On top of the mower's tower sits a coloured pad, the first thing a caretaker sees across a lawn. Please design it.

It lies in a shallow recess in the tower's cap: 82.8 × 101.8 mm with 15.4 mm corners, 0.8 deep, sloping down to the front by 1 in 10. Measured from the recess's centre, two round pockets lie on the centreline, 27.5 mm behind it and 12.5 ahead. Each is 7 mm wide at its floor, 9 mm below the cap's surface, and has a 3.2 mm hole through its 2 mm floor for a 2.9 × 9.5 mm thread-forming screw from below. No fastening may show on top.

A satellite antenna lies about 35 mm under the pad and has to see the sky through it. The pad stands in full sun, rain and frost, people lean on it, and water mustn't stand on it. One per machine, 2,000 machines a year.

The antenna rules out metal and metallic paint, and the sun rules out ABS. I mould the pad in ASA, coloured through.

It fills the recess with a gap of about 0.7 mm all round, which hides the tolerance of two mouldings. Its underside lies flat on the recess's floor, so a hand's weight goes straight into the cap.

The top has five rounded ridges across the machine, each 20 mm wide and 2 mm high. The valleys between them stand 1 mm above the cap and run out at both sides, so rain drains. Thickness goes from 1.8 mm in the valleys to 3.8 at the crests.

Two bosses, 6.2 mm at the foot, reach down into the pockets. Each has a 2.3 mm pilot hole, 8.6 deep, for its screw. The edges have 2° of draft, and the mould parts along the underside.

CAD program (CadQuery, mm):

```python
"""Tower pad. The origin is on the ground under the mower's rear axle, with z up and the front toward -y; the recess's centre lies at y = -232.5, where the cap's surface is at z = 322.5."""

import math
import cadquery as cq


def tan(angle):
    return math.tan(math.radians(angle))


MOUND_TOP = ((-287, 317), (-178, 328))
PAD_WIDTH, PAD_RADIUS, PAD_FLUTES = 82, 15, 5
PAD_SCREWS = [(0, -205), (0, -245)]


def core(at, z0, z1, d, draft=0.7):
    """A drafted boss or cored hole, d across at its narrow end z0."""
    return cq.Workplane("XY", origin=(*at, z0)).circle(d / 2).extrude(z1 - z0, taper=-draft)


def pilot(at, mouth, end, d):
    """A cored hole for a thread-forming screw, d across at its mouth."""
    return cq.Workplane("XY", origin=(*at, mouth)).circle(d / 2).extrude(end - mouth, taper=0.55)


def level(line, y):
    (y0, z0), (y1, z1) = line
    return z0 + (z1 - z0) * (y - y0) / (y1 - y0)


def pad_seat_z(y):
    return round(level(MOUND_TOP, y) - 9, 1)


def above_mound(y, rise):
    return (y, level(MOUND_TOP, y) + rise)


back, front = -182, -283
pitch = (back - front) / PAD_FLUTES

pad = cq.Workplane("YZ").moveTo(*above_mound(front, 1))
for k in range(PAD_FLUTES):
    pad = pad.threePointArc(above_mound(front + pitch * (k + 0.5), 3), above_mound(front + pitch * (k + 1), 1))
pad = (
    pad.lineTo(*above_mound(back, -0.8))
    .lineTo(*above_mound(front, -0.8))
    .close()
    .extrude(50, both=True)
)

# The drafted walls are 0.3 inside the plan at z = 322
inset = 0.3 + (310 - 322) * tan(2)
plan = (
    cq.Sketch()
    .rect(PAD_WIDTH - 2 * inset, back - front - 2 * inset)
    .vertices()
    .fillet(PAD_RADIUS - inset)
)
walls = cq.Workplane("XY", origin=(0, (back + front) / 2, 310)).placeSketch(plan).extrude(335 - 310, taper=2)
pad = pad.intersect(walls)

for x, y in PAD_SCREWS:
    pad = pad.union(core((x, y), pad_seat_z(y), level(MOUND_TOP, y) + 0.2, 6.2, 1))
for x, y in PAD_SCREWS:
    pad = pad.cut(pilot((x, y), pad_seat_z(y), pad_seat_z(y) + 8.6, 2.3))

result = pad
```
